Design the sealed battery compartment of a cave rover; five a year. Datum: middle of the bay floor that it stands on, x right, y forward, mm.

- Pack 40 × 70 × 76, 0.42 kg, changed from above; foam pads need 1.5 a side. A 14 mm rubber bumper under the hatch holds it down.
- Beside it: a relay and a fuse block, each with a lug for one 2.9 mm screw, at (−22.5, −29, 11) and (−22.5, 13, 56).
- Hatch 82 × 96, corners R7, underside at 91.2, M3 screws at (±28, ±43). Its 3 mm foam must be squeezed to 2.
- M3 screws come up through the floor at (±48, ±18), reaching 6 in.
- M16 cable gland in the rear wall at x −20, height 71. M12 switch and charging socket in the left wall at (y 0, height 72) and (y −6, height 52).
- Room: x ±60, y ±46; above height 55, x ±47 and y free.
- Dripping water, shocks.

A deep tub with a partition, a rib and a bridge inside is awkward to fold or mill, so it is printed in PA12 powder. Paint closes the pores.

The tub is 78 × 77 mm with 2 mm walls and rises 89.2 mm, up to the hatch, so the pack lifts straight out. A partition 56 mm high gives the pack a 43 × 73 mm well and keeps it off the wiring. On the other side a floor rib carries the relay, and a bridge holds the fuses high, within reach of fingers.

The floor screws lie outside the tub. Four feet, 7 mm thick, run out to them and hold M3 inserts, so no screw pierces the sealed floor.

At the top a flange matches the hatch. Four collars with inserts stand 2 mm above it: they stop the hatch and limit the foam's squeeze to a third. Metal threads are needed there, because the hatch is opened at every pack change.

The model, in build123d:

```python
"""Battery case. A sealed tub that reaches up to the deck: the pack stands on the right; relay, fuses, switch and charging socket on the left."""

from build123d import *

sheet = 1.9
deck_top = 134
deck_under = deck_top - sheet
bay_floor = 39
bay_inside = bay_floor + sheet
floor_holes = [(x, y) for x in (-48, 48) for y in (-18, 18)]
insert_hole = 4
insert_l = 5.7
pilot = 2.2
box_h = 29
box_wall = 2
bobbin_h = 8
box_z = bay_inside + bobbin_h
lid_stop = 2
lid_top = box_h + lid_stop + sheet
small, medium, signal, heavy = 8, 10, 12, 20                    # threads of the sockets on the electronics box behind this case; the gland lines up with its supply plug
supply_rise = 30
ports = {"motor 1": (5, -27, medium, 90), "motor 2": (-11, -27, medium, 90), "motor 3": (12, 26, medium, -90), "motor 4": (-1, 14, medium, 90),
         "motor 5": (16, 9, medium, 0), "motor 6": (-14, -2, medium, 180), "pan": (45, 0, small, 0), "tilt": (-45, 0, small, 0),
         "bullet": (-45, 26, small, 0), "rear camera": (-45, -26, small, 0), "right light": (20, -28, small, 0), "left light": (-26, -28, small, 0),
         "loom": (33, 24.5, signal, 0), "tether": (42, -25.5, signal, -112), "supply": (-20, 22, heavy, 90)}
battery_l = 40
battery_w = 70
pad_gap = 1.5
tub_l, tub_w, tub_h, tub_foot = 78, battery_w + 2 * (pad_gap + box_wall), deck_under - lid_stop - bay_inside, 7
battery_x = tub_l / 2 - box_wall - pad_gap - battery_l / 2
partition_x = battery_x - battery_l / 2 - pad_gap - box_wall / 2
hatch_l = 82
hatch_w = 96
hatch_r = 7
hatch_collar = 7.4
hatch_screws = [(x, y) for x in (-28, 28) for y in (-43, 43)]
switch_at, charge_at, panel_thread = (0, 72), (-6, 52), 12   # y and z in the case's left wall
gland_at, gland_d = (ports["supply"][0], box_z + lid_top + supply_rise - bay_inside), 16
relay_at = (-22.5, -29, 11)
fuse_block_at = (-22.5, 13, 56)
LOW = (Align.CENTER, Align.CENTER, Align.MIN)
HIGH = (Align.CENTER, Align.CENTER, Align.MAX)

inside_l, inside_w = tub_l - 2 * box_wall, tub_w - 2 * box_wall
with BuildPart() as case:
    with BuildSketch():
        RectangleRounded(tub_l, tub_w, 4)
    extrude(amount=tub_h)
    with BuildSketch(Plane.XY.offset(tub_h)):
        RectangleRounded(hatch_l, hatch_w, hatch_r)
    extrude(amount=-2.5)
    with BuildSketch():
        with Locations([(0, y) for x, y in floor_holes if x > 0]):
            SlotCenterToCenter(2 * floor_holes[-1][0], 9)
        with Locations(floor_holes):
            Circle(insert_hole / 2, mode=Mode.SUBTRACT)
    extrude(amount=tub_foot)
    with BuildSketch(Plane.XY.offset(box_wall)):
        RectangleRounded(inside_l, inside_w, 2)
    extrude(amount=tub_h, mode=Mode.SUBTRACT)
    with Locations((partition_x, 0)):
        Box(box_wall, inside_w, fuse_block_at[2], align=LOW)
    # A rib on the floor carries the relay, a bridge the fuse block
    with Locations((relay_at[0], -inside_w / 4)):
        Box(7, inside_w / 2, relay_at[2], align=LOW)
    with Locations(((partition_x - inside_l / 2) / 2, fuse_block_at[1] + 1, fuse_block_at[2])):
        Box(partition_x + inside_l / 2, 9, 9, align=HIGH)
    with Locations(relay_at, fuse_block_at):
        Cylinder(pilot / 2, 9, align=HIGH, mode=Mode.SUBTRACT)
    # The hatch stops on four collars, with its foam squeezed by a third
    with Locations([(x, y, tub_h + lid_stop) for x, y in hatch_screws]):
        Cylinder(hatch_collar / 2, insert_l + 2, align=HIGH)
        Cylinder(insert_hole / 2, insert_l + 2, align=HIGH, mode=Mode.SUBTRACT)
    with BuildSketch(Plane.XZ.offset(tub_w / 2)):
        with Locations(gland_at):
            Circle(gland_d / 2 + 0.15)
    extrude(amount=-box_wall, mode=Mode.SUBTRACT)
    with BuildSketch(Plane.YZ.offset(-tub_l / 2)):
        with Locations(switch_at, charge_at):
            Circle(panel_thread / 2 + 0.15)
    extrude(amount=box_wall, mode=Mode.SUBTRACT)

result = case.part
```
